A cap is wanted for the rear end of a servo motor, to protect its encoder board: 3,000 a year, indoors, touched by fitters.

Zero is the joint with the motor's rear shield; plus is rearward. The shield is 60 mm square with grooved corners, along which a key must reach M5 bolts on a 70 mm circle. A rim on it, 54 mm across and 1.5 mm high, centres the cap. Its four M2.5 threads lie at ±25.5 mm sideways and ±17.4 mm up, 5.7 mm deep; the screws are M2.5 x 16 cap screws.

The encoder board is 42 mm across and lies at 14.5 mm; its screw heads reach 17.5 mm. Toward one side, where a driver box lies 30 mm from the axis, three 2.4 mm leads at 3.5 mm pitch and eight 0.8 mm wires must get out, up to 5.4 mm behind the joint.

A closed, thin-walled cap is a natural die casting, so I take A380 with 2.8 mm walls and draft inside and out, then drill the screw holes and paint it.

The cap is 22 mm long. Its ceiling lies at 19.2 mm, 1.7 mm above the board's screw heads. The opening is 54.4 mm across and fits over the 54 mm rim.

Screws through the full length would have to be longer. Instead the outline steps in at 11 mm: the corners fall back and leave four ledges for the heads. A 16 mm screw then has 5 mm of thread, and the key comes straight from behind. Round each screw hole the hollow leaves a boss of 6.4 mm. The corner grooves carry on those of the shield.

On the driver's side a notch, 16 mm wide and 8 mm long, opens at the joint. The leads span 9.4 mm, so the cap goes on over them without threading.

The model, in CadQuery:

```python
"""Rear cover."""

import math
import cadquery as cq

DRAFT = 1.5
CAST_R = 0.8
CLEARANCE = {2.5: 2.9, 3: 3.4, 4: 4.5, 5: 5.5}
FRAME = 60
BOLT_CIRCLE = 70
COVER_Y = 142
COVER_STEP_Y = 153
END_Y = 164
FLAT_W, COVER_FLAT_W, CORNER_R = 40, 30, 1.5  # what the corner grooves leave of each side
FLUTE_AT, FLUTE_R, FLUTE_DEPTH = 15.5, 4.5, 0.3  # along the edges of the motor's top and bottom
BOLT_OFFSET = BOLT_CIRCLE / 2 * math.cos(math.radians(45))
COVER_L = END_Y - COVER_Y
COVER_STEP = COVER_STEP_Y - COVER_Y
COVER_SCREWS = [(u * 25.5, v * 17.4) for u in (-1, 1) for v in (-1, 1)]
COVER_WALL = 2.8
COVER_BOSS_D = 6.4
LEAD_SLOT_W = 16
CABLE_NOTCH_L = 8


def motor_outline(flat, z=0.0, inset=0.0):
    """The square frame, its corners grooved about the flange bolts."""
    side = FRAME - 2 * inset
    groove = 2 * FRAME - flat + 2 * inset
    return (
        cq.Sketch()
        .rect(side, side)
        .rarray(2 * FRAME, 2 * FRAME, 2, 2)
        .rect(groove, groove, mode="s")
        .reset()
        .vertices("not (>X or <X or >Y or <Y)")
        .fillet(BOLT_OFFSET - flat / 2 + inset)
        .reset()
        .vertices(">X or <X or >Y or <Y")
        .fillet(CORNER_R if inset < 1 else 1)
        .reset()
        .moved(cq.Location((0, 0, z)))
    )


def fluted_outline(z=0.0, inset=0.0):
    return (
        motor_outline(FLAT_W, 0, inset)
        .rarray(2 * FLUTE_AT, FRAME + 2 * (FLUTE_R - FLUTE_DEPTH - inset), 2, 2)
        .circle(FLUTE_R, mode="s")
        .reset()
        .moved(cq.Location((0, 0, z)))
    )


def cable_notch():
    top = LEAD_SLOT_W / 2
    bottom = top + CABLE_NOTCH_L * math.tan(math.radians(2 * DRAFT))
    return (
        cq.Workplane("YZ", origin=(-FRAME / 2 + 2 * COVER_WALL, 0, 0))
        .polyline([(-bottom, 0), (bottom, 0), (top, CABLE_NOTCH_L), (-top, CABLE_NOTCH_L)])
        .close()
        .extrude(-FRAME)
    )


def cover_casting():
    lean = math.tan(math.radians(DRAFT))
    low, deep = COVER_STEP - COVER_WALL, COVER_L - COVER_WALL

    # bosses for the screws
    bosses = (
        cq.Workplane("XY")
        .pushPoints(COVER_SCREWS)
        .circle(COVER_BOSS_D / 2)
        .extrude(low, taper=-2 * DRAFT)
    )
    upper_hollow = (
        cq.Workplane("XY")
        .placeSketch(
            motor_outline(COVER_FLAT_W, low, COVER_WALL + 2 * low * lean),
            motor_outline(COVER_FLAT_W, deep, COVER_WALL + 2 * deep * lean),
        )
        .loft()
    )
    hollow = (
        cq.Workplane("XY")
        .placeSketch(
            motor_outline(FLAT_W, 0, COVER_WALL),
            motor_outline(FLAT_W, low, COVER_WALL + 2 * low * lean),
        )
        .loft()
        .cut(bosses)
        .union(upper_hollow)
        .faces(">Z")
        .edges()
        .fillet(CAST_R)
    )

    upper_casting = (
        cq.Workplane("XY")
        .placeSketch(
            motor_outline(COVER_FLAT_W, COVER_STEP, COVER_STEP * lean / 2),
            motor_outline(COVER_FLAT_W, COVER_L, COVER_L * lean / 2),
        )
        .loft()
    )
    return (
        cq.Workplane("XY")
        .placeSketch(fluted_outline(), fluted_outline(COVER_STEP, COVER_STEP * lean / 2))
        .loft()
        .union(upper_casting)
        .faces(">Z")
        .edges()
        .fillet(CAST_R)
        .cut(hollow)
        .cut(cable_notch())
    )


screw_holes = (
    cq.Workplane("XY")
    .pushPoints(COVER_SCREWS)
    .circle(CLEARANCE[2.5] / 2)
    .extrude(COVER_STEP)
)

result = cover_casting().cut(screw_holes)
```
